Cover for a parachute canister in the top of a small aircraft. The canopy must throw it off freely, and a person must be able to lift it with one fingertip and no more than 12 N. A hatch put on at the wrong angle must be obvious.

Datum: the canister's axis, y aft, z = 0 where the magnets meet, mm.

- It sits in a ring of bore radius 52.4, whose top is at z = 2 out to radius 61.
- The ring has three magnets, 6 x 3, at radius 47.5, at 60, 180 and 300 degrees from x. Each pair holds 8 N.
- The ring has three vee notches with 45 degree flanks at 0, 120 and 240 degrees, 2.6 wide at the bottom (z = −0.3) and reaching radius 56.3.
- Canister: radius 37, top at z = 3.
- Surrounding lid: z = −1.
- Rain and sun; five a year.

It has to be light and shed rain, so it is a shallow dome printed in PA12. The top is at z = 7 in the middle. The underside slopes from z = 5 to 3.5 and clears the canister's edge by about 0.9 mm. A 2 mm skirt of radius 52 drops inside the ring. If the dome ended at this skirt, the rain it sheds would run into the 0.4 mm gap to the ring and down beside the canister. So it has a brim all round, 1.5 mm thick and out to radius 63, with its underside at z = 2.6. The brim clears the ring's top by 0.6 mm and drops the water 2 mm outside it.

Three vee keys fit the notches at three angles, and at each of them the magnets meet. At any other angle the keys ride on the ring's top, and the hatch stands 2 mm proud.

The magnets sit in bosses, in seats 6.25 mm wide and 3 mm deep. For the finger, a tab 22 mm wide leaves the aft rim, rises at 15 degrees and ends 77 mm from the axis, about 12 mm above the lid. That is 14 mm past the brim, enough for a fingertip; a tab 10 mm shorter would leave it only 5 mm. The hatch tips about the outer edges of its forward magnet's boss and the one at 180 degrees, so the magnets act at 76, 4 and 4 mm and the finger at about 92 mm: 8 × 84 / 92 = 7.3 N. Further over, the keys and then the brim bear on the ring, up to 33 mm farther out. Even if the magnets still held with their full force, that would take 8 × 183 / 125 = 11.7 N.

The part in build123d (millimetres):

```python
"""Hatch. The parachute throws it off; a fingertip under its tab tips it off the magnets with less than 12 N. Here the magnets meet at z = 338, not at z = 0."""

from math import cos, radians, sin
from build123d import *

ON_BASE = (Align.CENTER, Align.CENTER, Align.MIN)
CATCH_D = 9
MAGNET_T = 3
MAGNET_SEAT_D = 6.25
HATCH_R = 52
HATCH_TOP = 345
HATCH_Z = 338
HATCH_LUG_R = 47.5
KEY_R = 56
KEY_FLAT = 2
KEY_H = 2.6
BRIM_R, BRIM_T = 63, 1.5  # drops the rain outside the ring's top
LIFT_TAB, LIFT_TAB_AT, LIFT_TAB_RISE, LIFT_TAB_R = (22, 30, 2.4), (0, 48.5, 341), 15, 7  # on the hatch's aft rim
CHUTE_TOP = 341


def polar(radius, angle):
    return radius * cos(radians(angle)), radius * sin(radians(angle))


TOP_CATCHES = [Pos(*polar(HATCH_LUG_R, 60 + 120 * k), HATCH_Z) for k in range(3)]


def hatch_keys(play):
    """Three vees with 45 degree flanks: they lead the hatch's magnets onto the ring's, and at any other angle it stands proud."""
    half, bottom, top = KEY_FLAT / 2 + play, HATCH_Z - play, HATCH_Z + KEY_H
    with BuildPart() as part:
        with BuildSketch(*(Plane.YZ.rotated((0, 0, 120 * k)).offset(HATCH_R - 1.5) for k in range(3))):
            Polygon((-half, bottom), (half, bottom), (half + top - bottom, top), (bottom - top - half, top), align=None)
        extrude(amount=KEY_R + play - HATCH_R + 1.5)
    return part.part


with BuildPart() as part:
    with BuildSketch(Plane.XZ):
        with BuildLine():
            Polyline((0, HATCH_TOP), (0, CHUTE_TOP + 2), (HATCH_R - 2, CHUTE_TOP + 0.5), (HATCH_R - 2, HATCH_Z + 1), (HATCH_R, HATCH_Z + 1), (HATCH_R, CHUTE_TOP))
            edge = RadiusArc((HATCH_R, CHUTE_TOP), (HATCH_R - 2.5, CHUTE_TOP + 2.5), -2.6)
            RadiusArc(edge @ 1, (0, HATCH_TOP), -820)
        make_face()
    revolve(axis=Axis.Z)
    with BuildSketch(Plane.XY.offset(HATCH_Z + KEY_H)):  # brim, level with the keys' tops
        Circle(BRIM_R)
        Circle(HATCH_R - 1, mode=Mode.SUBTRACT)
    extrude(amount=BRIM_T)
    with Locations(*TOP_CATCHES):
        Cylinder(CATCH_D / 2 - 0.2, MAGNET_T + 1.2, align=ON_BASE)
        Hole(MAGNET_SEAT_D / 2, MAGNET_T)
    add(hatch_keys(0))
    with BuildSketch(Pos(*LIFT_TAB_AT) * Rot(LIFT_TAB_RISE, 0, 0)) as tab:
        Rectangle(*LIFT_TAB[:2], align=(Align.CENTER, Align.MIN))
        fillet(tab.vertices().group_by(Axis.Y)[-1], LIFT_TAB_R)
    extrude(amount=LIFT_TAB[2])

result = part.part
```
